- A hinge pin between a hydraulic ram and the tine of a scrap grab.
- Fork: two bores of 70 H8, from 50 to 100 mm each side of the middle.
- Ram's eye: 80 mm thick, between them, with two flanged bronze bushes of 70 mm bore, from 4 to 48 mm each side of the middle. Each bush has a grease groove 22 mm from the middle.
- Load 368 kN, reversing to 217 kN; the eye turns 72° on every bite.
- The pin must not turn in the fork. Two 12 mm bars on the fork's face, 80 mm apart, are there to hold it, at any angle we choose.
- It goes in and out from one side only, and is greased from that side.
- The fork must not be drawn together on the eye.
- Grit and rain. 72 a year, and spares.

Each half of the eye puts in 184 kN, 26 mm from the middle, and the fork holds it at 75 mm. That is 9.0 kN m, or about 270 MPa in a 70 mm pin. Quenched and tempered 42CrMo4 yields at 650. The pin is turned, then induction hardened and ground where the bushes run.

The head, 90 mm across and 12 thick, has two flats 78 mm apart, which leaves 1 mm to each bar. The shank is 201 mm long for a 200 mm fork. An M42 x 3 castle nut therefore clamps its 8 mm washer on the pin's shoulder and not on the fork. A cross hole takes the pin that locks the nut.

Grease enters through the head and leaves by two 6 mm holes, one under each bush's groove. Both lie 22 mm off the middle and face the same flat, so the bars can set them on the side that the push compresses. But the two flats are alike, and the pin also goes in half a turn wrong. The push then puts up to 270 MPa of tension on the holes, where the ram's pull gives 160. So the head has a drilled dimple, 6 mm across and 2 deep, 30 mm from the centre toward the flat that the holes face. The fitter turns it to the bar nearer the tine's pivot, which is the side that the push compresses as the grab closes.

The model, in build123d:

```python
"""Rod pin."""

import math
from build123d import *

def tan(degrees):
    return math.tan(math.radians(degrees))


TINE_PIN_D, CYLINDER_PIN_D = 90, 70
PIN_PLAY = 0.12
LEAD_IN = 1
COARSE = {10: 1.5, 12: 1.75, 16: 2, 20: 2.5}
CHEEK_INSIDE = 105
CHEEK_T = 30
PIVOT_BOSS_H = 6
CHEEK_OUTSIDE = CHEEK_INSIDE + CHEEK_T
SIDE_OUTSIDE = 80
DOUBLER_T = 20
EYE_BUSH = (CYLINDER_PIN_D, 80, 36, 88, 8, 100)
HUB_HALF = SIDE_OUTSIDE + DOUBLER_T
CYLINDER_EYE_T = 80
TINE_PIN = (TINE_PIN_D, 2 * (CHEEK_OUTSIDE + PIVOT_BOSS_H), 104, 94, 6)
ROD_PIN = (CYLINDER_PIN_D, 2 * HUB_HALF, 90, 78, 8)
PIN_HEAD_H = 12
PIN_THREAD = 42
PIN_TAIL = 37
PIN_CHAMFER = 3
PIN_RELIEF, PIN_NECK, PIN_RELIEF_R = (4.5, 37.6), (4, 1.7), 1.5  # (width, floor), (width, depth), corner
PIN_FLOAT = 1  # the nut clamps the washer on the pin's shoulder, and doesn't draw the fork together
LOCK_PIN_D = 8
LOCK_PIN_AT = 28
NIPPLE, NIPPLE_PITCH, NIPPLE_DEPTH, GREASE_OUT_D = 16, 1.5, 12, 6  # DIN 3404 M16 x 1.5
DIMPLE_AT, DIMPLE_D, DIMPLE_DEPTH = 30, 6, 2  # in the head, on the side that the grease holes face; it goes toward the tine's pivot
TINE_GREASE_AT = 18  # for the tine's pivot pin only, which is another part
UP = (Align.CENTER, Align.CENTER, Align.MIN)
DOWN = (Align.CENTER, Align.CENTER, Align.MAX)


def outline(*points):
    """A sketch bounded by straight lines."""
    with BuildSketch() as sketch:
        with BuildLine():
            Polyline(*points, close=True)
        make_face()
    return sketch.sketch


def turned(*points):
    """Revolves a section of (diameter, z) points about Z."""
    revolve(Plane.XZ * outline(*[(d / 2, z) for d, z in points]), Axis.Z)


def groove(start, width, floor, mouth, corner=0):
    """Cuts a ring groove about Z between two diameters."""
    with BuildSketch() as section:
        add(outline((floor / 2, start), (mouth / 2, start), (mouth / 2, start + width), (floor / 2, start + width)))
        if corner:
            fillet(section.vertices().group_by(Axis.X)[0], corner)
    revolve(Plane.XZ * section.sketch, Axis.Z, mode=Mode.SUBTRACT)


def drilled(places, d, depth, point=140):
    """Blind holes with the drill's point, down from each place."""
    for place in places:
        revolve(place * Plane.XZ.location * outline((0, 1), (d / 2, 1), (d / 2, -depth), (0, -depth - d / 2 / tan(point / 2))), Plane(place).location.z_axis, mode=Mode.SUBTRACT)


def tapped(places, d, depth, pitch=None):
    """Blind threads, drilled three pitches deeper."""
    pitch = pitch or COARSE[d]
    drilled(places, round(d - pitch + 0.01, 1), depth + 3 * pitch)
    with Locations(*places):
        Cylinder(d / 2, depth, align=DOWN, mode=Mode.SUBTRACT)


def grease_depths(pin):
    """From the head's face to the cross holes; a cylinder pin has one under the ring groove of each bush."""
    under_bush = (CYLINDER_EYE_T - EYE_BUSH[2]) / 2
    return [PIN_HEAD_H + pin[1] / 2 + at for at in ((-TINE_GREASE_AT,) if pin is TINE_PIN else (-under_bush, under_bush))]


def pin_profile(pin, stock=0):
    """(diameter, z) from the thread's end to the head, whose underside is z = 0."""
    d, grip, head, _, washer = pin
    d, shoulder = d - PIN_PLAY, -grip - PIN_FLOAT
    end = shoulder - washer - PIN_TAIL
    return [(PIN_THREAD - 2 * PIN_CHAMFER, end), (PIN_THREAD, end + PIN_CHAMFER), (PIN_THREAD, shoulder), (d - PIN_CHAMFER, shoulder),
            (d + 2 * stock, shoulder + PIN_CHAMFER + 2 * stock), (d + 2 * stock, 0), (head, 0), (head, PIN_HEAD_H - 2 * LEAD_IN), (head - 4 * LEAD_IN, PIN_HEAD_H)]


pin = ROD_PIN

d, grip, head, flats, washer = pin
profile, shoulder = pin_profile(pin), -grip - PIN_FLOAT
with BuildPart() as part:
    turned((0, profile[0][1]), *profile, (0, PIN_HEAD_H))
    groove(shoulder - PIN_RELIEF[0], *PIN_RELIEF, PIN_THREAD + 1, PIN_RELIEF_R)
    groove(-PIN_NECK[0], PIN_NECK[0], d - 2 * PIN_NECK[1], d + 1, PIN_RELIEF_R)
    with Locations((flats / 2 + 10, 0, 0), (-flats / 2 - 10, 0, 0)):
        Box(20, head, PIN_HEAD_H, align=UP, mode=Mode.SUBTRACT)
    drilled([Pos(0, 0, PIN_HEAD_H)], NIPPLE - NIPPLE_PITCH, grease_depths(pin)[-1] + 2)
    tapped([Pos(0, 0, PIN_HEAD_H)], NIPPLE, NIPPLE_DEPTH, NIPPLE_PITCH)
    drilled([Pos(d / 2, 0, PIN_HEAD_H - depth) * Rot(0, 90, 0) for depth in grease_depths(pin)], GREASE_OUT_D, d / 2)
    drilled([Pos(DIMPLE_AT, 0, PIN_HEAD_H)], DIMPLE_D, DIMPLE_DEPTH)
    with Locations(Pos(0, 0, shoulder - washer - LOCK_PIN_AT) * Rot(0, 90, 0)):
        Hole(LOCK_PIN_D / 2, PIN_THREAD)

result = part.part
```
